A robot's elbow joins lower arm and forearm and houses four motors. Datum: elbow axis (y) in the middle plane; x along the forearm, z up.

- Reducer, at -y: 170 flange against y -120, 140 body to y -98, sixteen M6 on 156; 128 gear to y -85.
- Cable tube: 40 press seat, y -81 to -54.
- Elbow motor: z -80, face y -44, 90 square, 70 spigot, four M6 on 100.
- Three wrist motors, 70 square, 50 spigots, four M5 on 75: (y, z) 45.27, 86.07; -41.01, 173.57; 39.58, 171.52; faces x 42, 68, 55.
- Forearm unit: joint x 160; eight M8 at y ±30, ±83, ±87, ±50 and z 210, 192, 62, -22; 8 mm pins at ±88, 130.
- Shaft bearings, 26 x 8: z 115 and 34, ending at x 80.
- Lower arm's bumpers, 42 off midline, 89 to 131 from the axis, y -134 to -112: stops at 76.5° and -181.5°.

Oil ahead of x 80 and in the reducer's gear room, dry motors behind. Peaks: 1,123 N m elbow, 150 roll. 1,500 yearly.

The shoulder has to lift this housing, so it is of aluminium A356. At this volume, sand casting round two cores gives the deep rooms; milling from five sides gives the seats.

One core makes the oil-filled gear case at the front, the other the dry motor bay, the pod below and the reducer's gear room. The wall between them is 16 mm thick. It carries the motor pads and bearing seats, and feeds the gear case's screw columns as the metal freezes. The outer walls are 7 mm thick, but the pod's thin to 5 mm at its open rim.

The pod joins that gear wall directly, so no thin fin of sand stands between them. Its open side lets the elbow motor go in along y. The open rear gives straight access to the three wrist motors.

Bored pilots locate both reducer and motors. The forearm's joint has one complete machined rim, for sealant, with its pins set far apart. Ribs outside the pod hold four of its cover screws. A cast-on block meets the lower arm's bumpers.

The model, in CadQuery:

```python
"""Elbow housing."""

import math
import cadquery as cq


class Land:
    """A flat; band: only a rim so wide stands there."""

    def __init__(self, name, side, corners, top, floor, band=0):
        self.name, self.side, self.corners = name, side, corners
        self.top, self.floor, self.band = top, floor, band


class Seat:
    """Round; a fit has a lead-in at its top."""

    def __init__(self, name, side, spots, d, top, floor, cored=0, fit=False):
        self.name, self.side, self.spots, self.d = name, side, spots, d
        self.top, self.floor, self.cored, self.fit = top, floor, cored, fit


DRILL_POINT = 140


class Holes:
    """Drill, ream or tap."""

    def __init__(self, name, side, spots, d, top, floor, kind="drill", point=DRILL_POINT):
        self.name, self.side, self.spots, self.d = name, side, spots, d
        self.top, self.floor, self.kind, self.point = top, floor, kind, point


class Gear:
    def __init__(self, module, teeth):
        self.module, self.teeth = module, teeth


CENTRE = [(0, 0)]


def polar(r, angle, at=(0, 0)):
    return at[0] + r * math.cos(math.radians(angle)), at[1] + r * math.sin(math.radians(angle))


def ring(count, d, first=0, at=(0, 0)):
    return [polar(d / 2, first + 360 * k / count, at) for k in range(count)]


def oblong(u0, u1, v0, v1, r=0):
    return [(u0, v0, r), (u1, v0, r), (u1, v1, r), (u0, v1, r)]


def square(width, r, at=(0, 0), turn=0):
    return [(*p, r) for p in ring(4, width * math.sqrt(2), 45 + turn, at)]


def moved(corners, at):
    return [(u + at[0], v + at[1], *r) for u, v, *r in corners]


def swung(x, z, angle, at=(0, 0)):
    """A point of the XZ plane after a turn about Y."""
    return polar(z, 90 - angle, polar(x, -angle, at))


ELBOW_RISE = 115
AXIS_4 = (0, ELBOW_RISE)
RANGES = ((-180, 180), (-95, 155), (-180, 75), (-400, 400), (-120, 120), (-400, 400))
OVERRUN = 1.5  # degrees from the end of a range to its damper
DRAFT, LEAD_IN = 1.5, 0.5
PITCH = {3: 0.5, 4: 0.7, 5: 0.8, 6: 1, 8: 1.25, 10: 1.5, 12: 1.75, 32: 1.5}
PLUG_TAP = 13
NOTCH = 4  # a gauge blade so thick enters the notches on both sides of a joint when its axis is at zero
SMALL_WAVE = {"fitted": 1.4}  # wave washers


def zero_notch(side, start, end, top, floor):
    (u0, u1), (v0, v1), r = *map(sorted, zip(start, end)), NOTCH / 2
    return Land("zero notch", side, oblong(u0 - r, u1 + r, v0 - r, v1 + r, r), top, floor)


MEDIUM_MOTOR = {"spigot": 70, "circle": 100}
SMALL_MOTOR = {"width": 70, "spigot": 50, "circle": 75}
MOTOR_3_FACE = -44
SMALL_CLIP = {"reach": 20}
REDUCER_3 = {"face": -160, "body": 140, "flange": 170, "length": 62, "case_bolts": ring(16, 156, 11.25), "tube": 40, "wheel": Gear(1.25, 100)}
PINION_3 = Gear(1.25, 28)
MOTOR_PINION = Gear(1, 18)
FIRST_GEAR, TUBE_GEAR = Gear(1, 120), Gear(1, 125)
COUNTER_PINION, FOREARM_WHEEL = Gear(1, 18), Gear(1, 144)
MOTOR_WHEELS = {4: FIRST_GEAR, 5: TUBE_GEAR, 6: FIRST_GEAR}


def centres(a, b):
    return a.module * (a.teeth + b.teeth) / 2


MOTOR_3_AT = (0, -centres(PINION_3, REDUCER_3["wheel"]))
COUNTER_AT = (0, ELBOW_RISE - centres(COUNTER_PINION, FOREARM_WHEEL))
WRIST_MOTOR_AT = {axis: polar(centres(MOTOR_PINION, MOTOR_WHEELS[axis]), angle, at) for axis, angle, at in ((4, 49, COUNTER_AT), (5, 125, AXIS_4), (6, 55, AXIS_4))}
WRIST_MOTOR_FACE = {4: 42, 5: 68, 6: 55}
ELBOW_REAR, GEAR_WALL, ELBOW_FRONT, POD_FACE, ELBOW_HUB_FACE, ELBOW_CEILING = -48, 80, 160, 104, -120, -81
ELBOW_ROWS = [(ELBOW_REAR - 3, 99, 232, 34, (-26, 104), (82, 52)), (5, 102, 236, 4, (-40, 76), (66, 43)), (70, 102, 234, -40, (-52, 34), (52, 34)),
              (118, 100, 230, -44, (-54, 30), (54, 30)), (ELBOW_FRONT + 3, 97, 224, -43, (-52, 30), (52, 30))]
ELBOW_WALL, BAY_FRONT = 7, 63  # the wall before the motors is thick enough to feed the gear case's columns as they freeze
ELBOW_HUB = [(0, ELBOW_HUB_FACE - 3), (85, ELBOW_HUB_FACE - 3), (87, -80, 8), (62, -60), (0, -60)]
POD = [(-61, -138, 28), (61, -138, 28), (61, 36, 14), (-61, 36, 44)]
POD_RIBS = [(x, z) for x in (-63, 63) for z in (-66, -108)]
POD_SCREWS = [(0, 28), *POD_RIBS]
POD_FLOOR, POD_THROAT = -54, oblong(-24, 40, -30, 12, 14)
MOTOR_3_BOSS, NOTCH_RIB = -110, oblong(-8, 8, -119, -96, 4)
ELBOW_STOP = [(50, 32, 4), (*swung(-42, 116, 180 - RANGES[2][1] - OVERRUN), 5), (102, 78, 50), (*swung(42, 116, 180 - RANGES[2][0] + OVERRUN), 5), (43, 50, 4)]
ELBOW_STOP_RIBS = [swung(0, 119, angle) for angle in (31, 54)]
ELBOW_CHAMBER = [(0, -130), (67, -130), (64, ELBOW_CEILING - 3), (17, ELBOW_CEILING - 3), (17, -45), (0, -45)]
CASE_SCREWS = [(side * y, z) for y, z in ((30, 210), (83, 192), (87, 62), (50, -22)) for side in (1, -1)]
CASE_DOWELS = [(-88, 130), (88, 130)]
ELBOW_COVER_SCREWS = [(0, 222), (-91, 150), (91, 132), (-56, 72), (3, 42)]
ELBOW_CLIP = (16, -8, 66)
REDUCER_3_END = REDUCER_3["face"] + REDUCER_3["length"] + 1
HUB_PLUGS = [((ELBOW_CEILING - 8, z), seat) for z, seat in ((0, -84), (-35, -73))]
LAMP_PLUG, LAMP_PLUG_SEAT = (-12, 52), 226


def elbow_section(half, top, bottom, right, left):
    return [(0, bottom, 150), (left[0], bottom + 3, 24), (half, left[1], 24), (half - 1, top - 14, 26), (0, top, 300),
            (1 - half, top - 14, 26), (-half, right[1], 24), (right[0], bottom + 1, 24)]


ELBOW_CUTS = [
    Land("cover rim", "-X", elbow_section(102, 235, 31, (-27, 102), (84, 50)), ELBOW_REAR - 3, ELBOW_REAR, 24),
    Land("gear case rim", "+X", oblong(-108, 108, -54, 234, 26), ELBOW_FRONT + 3, ELBOW_FRONT, 70),
    Land("gear case floor", "+X", oblong(-22, 22, COUNTER_AT[1] - 22, ELBOW_RISE + 22, 20), GEAR_WALL + 3, GEAR_WALL),
    Seat("shaft bearings", "+X", [AXIS_4, COUNTER_AT], 26, GEAR_WALL, GEAR_WALL - 8 - SMALL_WAVE["fitted"], 0, True),
    Holes("tube housing screws", "+X", CASE_SCREWS, 8, ELBOW_FRONT, ELBOW_FRONT - 21, "tap"),
    Holes("parallel pins", "+X", CASE_DOWELS, 8, ELBOW_FRONT, ELBOW_FRONT - 11, "ream"),
    Seat("reducer 3 flange", "-Y", CENTRE, REDUCER_3["flange"] + 6, -133, ELBOW_HUB_FACE, 128),
    Seat("reducer 3 pilot", "-Y", CENTRE, REDUCER_3["body"], ELBOW_HUB_FACE, REDUCER_3_END, 126, True),
    Seat("centre gear room", "-Y", CENTRE, 134, REDUCER_3_END, ELBOW_CEILING, 32),
    Seat("cable protector", "-Y", CENTRE, REDUCER_3["tube"], ELBOW_CEILING, POD_FLOOR + 2, 32, True),
    zero_notch("-Y", (0, -121), (0, -109), MOTOR_3_BOSS, MOTOR_3_BOSS + 4),
    Holes("reducer 3 screws", "-Y", REDUCER_3["case_bolts"], 6, ELBOW_HUB_FACE, ELBOW_HUB_FACE + 12, "tap"),
    Land("pod rim", "+Y", oblong(-78, 78, -148, 46, 26), POD_FACE + 3, POD_FACE, 40),
    Land("motor 3 face", "+Y", square(86, 9, MOTOR_3_AT), MOTOR_3_FACE + 3, MOTOR_3_FACE),
    Seat("motor 3 pilot", "+Y", [MOTOR_3_AT], MEDIUM_MOTOR["spigot"], MOTOR_3_FACE, MOTOR_3_FACE - 7, 0, True),
    Seat("pinion 3 room", "+Y", [MOTOR_3_AT], 42, MOTOR_3_FACE - 7, REDUCER_3_END - 0.5),
    Holes("motor 3 screws", "+Y", ring(4, MEDIUM_MOTOR["circle"], 45, MOTOR_3_AT), 6, MOTOR_3_FACE, MOTOR_3_FACE - 13, "tap"),
    Holes("pod cover screws", "+Y", POD_SCREWS, 5, POD_FACE, POD_FACE - 12, "tap"),
    *[cut for axis, at in WRIST_MOTOR_AT.items() for x in [WRIST_MOTOR_FACE[axis]] for cut in (
        Land(f"motor {axis} face", "-X", square(SMALL_MOTOR["width"] + 3, 11, at), x - 5, x),
        Seat(f"motor {axis} pilot", "-X", [at], SMALL_MOTOR["spigot"], x, x + 6, 0, True),
        Holes(f"pinion {axis} passage", "-X", [at], 25, x + 6, GEAR_WALL + 1),
        Holes(f"motor {axis} screws", "-X", ring(4, SMALL_MOTOR["circle"], 45, at), 5, x, x + 10, "tap"))],
    Seat("lamp plug seat", "+Z", [LAMP_PLUG], 20, 236, LAMP_PLUG_SEAT),
    Holes("lamp plug", "+Z", [LAMP_PLUG], 10, LAMP_PLUG_SEAT, LAMP_PLUG_SEAT - PLUG_TAP, "tap"),
    *[cut for at, x in HUB_PLUGS for cut in (
        Seat("oil plug seat", "-X", [at], 20, -88, x), Holes("oil way", "-X", [at], 8.5, x, x + 20), Holes("oil plug", "-X", [at], 10, x, x + PLUG_TAP, "tap"))],
    Holes("cover screws", "-X", ELBOW_COVER_SCREWS, 5, ELBOW_REAR, ELBOW_REAR + 12, "tap"),
    Holes("clip screw", "-X", [(ELBOW_CLIP[1] - SMALL_CLIP["reach"], ELBOW_CLIP[2])], 6, ELBOW_CLIP[0], ELBOW_CLIP[0] + 13, "tap"),
]


def point(axis, spot, at):
    u, v = spot
    return {"X": (at, u, v), "Y": (u, at, v), "Z": (u, v, at)}[axis[-1]]


def level(axis, at):
    """The workplane across an axis."""
    return cq.Workplane({"X": "YZ", "Y": "XZ", "Z": "XY"}[axis[-1]], origin=point(axis, (0, 0), at))


def bends(corners, inset=0, least=1):
    """Start, middle and end of each rounded corner of an outline, which is first moved inward by inset."""
    spots = [cq.Vector(c[0], c[1], 0) for c in corners]
    way = math.copysign(1, sum(a.cross(b).z for a, b in zip(spots, spots[1:] + spots[:1])))
    out = []
    for k, p in enumerate(spots):
        a, b = (p - spots[k - 1]).normalized(), (spots[(k + 1) % len(spots)] - p).normalized()
        half = math.atan2(a.cross(b).z, a.dot(b)) / 2 * way
        inward = cq.Vector(0, 0, way).cross(a + b).normalized()
        p, r = p + inward * (inset / math.cos(half)), (*corners[k], 0)[2]
        r = r and max(r - math.copysign(1, half) * inset, least)
        reach = r * abs(math.tan(half))
        out.append((p - a * reach, p + inward * math.copysign(r / math.cos(half) - r, half), p + b * reach))
    return out


def outline(plane, corners, inset=0):
    """A closed wire with rounded corners, drawn on a workplane."""
    arcs = bends(corners, inset)
    pen = plane.moveTo(arcs[0][0].x, arcs[0][0].y)
    for (start, middle, end), (following, *_) in zip(arcs, arcs[1:] + arcs[:1]):
        if (end - start).Length > 1e-6:
            pen = pen.threePointArc(middle.toTuple(), end.toTuple())
        if (following - end).Length > 1e-6:
            pen = pen.lineTo(following.x, following.y)
    return pen.close()


def together(parts):
    """One workplane that holds the solids of several."""
    return cq.Workplane("XY").newObject([solid for part in parts for solid in part.solids().vals()])


def rod(axis, profile, at=(0, 0)):
    """A round body along an axis, from corners (r, place on the axis)."""
    along = cq.Vector(*point(axis, (0, 0), 1))
    radial = cq.Vector(0, 0, -1) if axis[-1] != "Z" else cq.Vector(-1, 0, 0)
    plane = cq.Plane(origin=point(axis, at, 0), xDir=radial, normal=radial.cross(along))
    return outline(cq.Workplane(plane), profile).revolve(360, (0, 0, 0), (0, 1, 0))


def peg(axis, at, d, start, end, draft=0):
    return rod(axis, [(0, start), (d / 2 + abs(end - start) * math.tan(math.radians(draft)), start), (d / 2, end), (0, end)], at)


def prism(axis, corners, start, end, inset=0):
    length = start - end if axis[-1] == "Y" else end - start  # the XZ plane looks along -Y
    return outline(level(axis, start), corners, inset).extrude(length)


def stack(axis, layers, edge=0, ruled=True):
    """A loft through layers (place, corners, inset); edge rounds the rim of the last."""
    wires = [outline(level(axis, at), *layer).val() for at, *layer in layers]
    solid = cq.Workplane(obj=cq.Solid.makeLoft(wires, ruled))
    last = (">" if layers[-1][0] > layers[0][0] else "<") + axis[-1]
    return solid.faces(last).edges().fillet(edge) if edge else solid


def pad(axis, corners, start, end, edge=0, draft=DRAFT, inset=0):
    """An outline raised from start to end with draft."""
    return stack(axis, [(start, corners, inset), (end, corners, inset + abs(end - start) * math.tan(math.radians(draft)))], edge)


def drill_depth(cut):
    """How far the drill's full diameter goes in ahead of a tap or reamer."""
    return abs(cut.top - cut.floor) + {"drill": 0, "ream": 1, "tap": 2 * PITCH.get(cut.d, 0)}[cut.kind]


def drill_size(cut):
    return {"drill": cut.d, "ream": round(cut.d - 0.2, 1), "tap": round(cut.d - PITCH.get(cut.d, 0) + 0.001, 1)}[cut.kind]


def removed(cut):
    """The solids that a machined feature takes away."""
    out = 1 if cut.side[0] == "+" else -1
    if isinstance(cut, Land):
        return [prism(cut.side, cut.corners, cut.floor, cut.top + out * 0.2)]
    r, top = cut.d / 2, cut.top + out * 0.2
    if isinstance(cut, Seat):
        mouth = [(r, cut.top - out * LEAD_IN), (r + LEAD_IN + 0.2, top)] if cut.fit else [(r, top)]
        profile = [(0, cut.floor), (r, cut.floor), *mouth, (0, top)]
    else:
        core, end = drill_size(cut) / 2, cut.top - out * drill_depth(cut)
        step = [] if cut.kind == "drill" else [(core, cut.floor), (r, cut.floor)]
        profile = [(0, end - out * core / math.tan(math.radians(cut.point / 2))), (core, end), *step, (r, top), (0, top)]
    return [rod(cut.side, profile, spot) for spot in cut.spots]


def machine(part, cuts):
    """Cuts the lands and seats one by one, then the holes of each kind, out of a part."""
    for cut in cuts:
        if not isinstance(cut, Holes):
            part = part.cut(together(removed(cut)), clean=False)
    for kind in ("drill", "ream", "tap"):
        if holes := [hole for cut in cuts if isinstance(cut, Holes) and cut.kind == kind for hole in removed(cut)]:
            part = part.cut(together(holes), clean=False)
    return part


def elbow_body(inset=0):
    return stack("X", [(x, elbow_section(*row), inset) for x, *row in ELBOW_ROWS], ruled=False)


def elbow_skin():
    return (
        elbow_body()
        .union(stack("Y", [(POD_FACE + 3, POD), (0, POD, -2.5), (POD_FLOOR - 9, POD)], 8))
        .union(rod("Y", ELBOW_HUB))
        .union(rod("Y", [(0, -58), (31, -58), (28, MOTOR_3_BOSS, 6), (0, MOTOR_3_BOSS)], MOTOR_3_AT))
        .union(pad("Y", NOTCH_RIB, -58, MOTOR_3_BOSS))
        .union(pad("Y", ELBOW_STOP, -84, -131, 2))
        .union(together([rod("Y", [(0, -90), (11, -90), (9, -129, 4), (0, -129)], at) for at in ELBOW_STOP_RIBS]))
        .union(together([rod("Y", [(0, -46), (8, -46, 6), (10, 0), (8, POD_FACE + 3), (0, POD_FACE + 3)], at) for at in POD_RIBS]))
    )


def elbow_rooms():
    inner = elbow_body(ELBOW_WALL)
    whole = oblong(-150, 150, -100, 300)
    bay = (
        inner.intersect(prism("X", whole, -100, BAY_FRONT))
        .cut(prism("Y", POD, POD_FLOOR - 8, 120, 1))
        .cut(prism("Y", oblong(0, GEAR_WALL, POD[0][1], POD[2][1]), ELBOW_HUB_FACE, 120, 1))  # the pod joins the gear wall, so that no fin of sand stands between them
        .cut(rod("Y", [(max(r - 1, 0), y - 1, *rest) for r, y, *rest in ELBOW_HUB]))
        .cut(together([peg("X", at, 14, -60, -26) for at in ELBOW_COVER_SCREWS]))
        .cut(together([pad("X", square(SMALL_MOTOR["width"] + 2, 11, WRIST_MOTOR_AT[axis]), BAY_FRONT + 1, WRIST_MOTOR_FACE[axis] - 3) for axis in (4, 6)]))
        .cut(pad("X", moved(oblong(-30, 10, -10, 10, 6), ELBOW_CLIP[1:]), BAY_FRONT + 1, ELBOW_CLIP[0]))
    )
    pod = (
        stack("Y", [(POD_FACE + 3, POD, 5), (0, POD, 4), (POD_FLOOR, POD, 7)], 3)
        .cut(pad("Y", square(86, 9, MOTOR_3_AT), POD_FLOOR - 1, MOTOR_3_FACE + 3))
        .cut(peg("Y", POD_SCREWS[0], 13, 80, 120))
        .union(together([prism("Z", POD_THROAT, 10, 50), rod("Y", ELBOW_CHAMBER)]))
        .union(bay)
    )
    case = (
        inner.intersect(prism("X", whole, GEAR_WALL - 1, 200))
        .cut(together([peg("X", at, 20, 70, 170) for at in CASE_SCREWS + CASE_DOWELS]))
        .cut(together([peg("X", at, 36, 70, GEAR_WALL + 2) for at in (AXIS_4, COUNTER_AT)]))
        .cut(together([peg("X", at, 14, 70, GEAR_WALL + 4) for at in ring(4, SMALL_MOTOR["circle"], 45, WRIST_MOTOR_AT[5])]))
    )
    return [pod, case]


housing = elbow_skin().cut(together(elbow_rooms()))

result = machine(housing, ELBOW_CUTS)
```
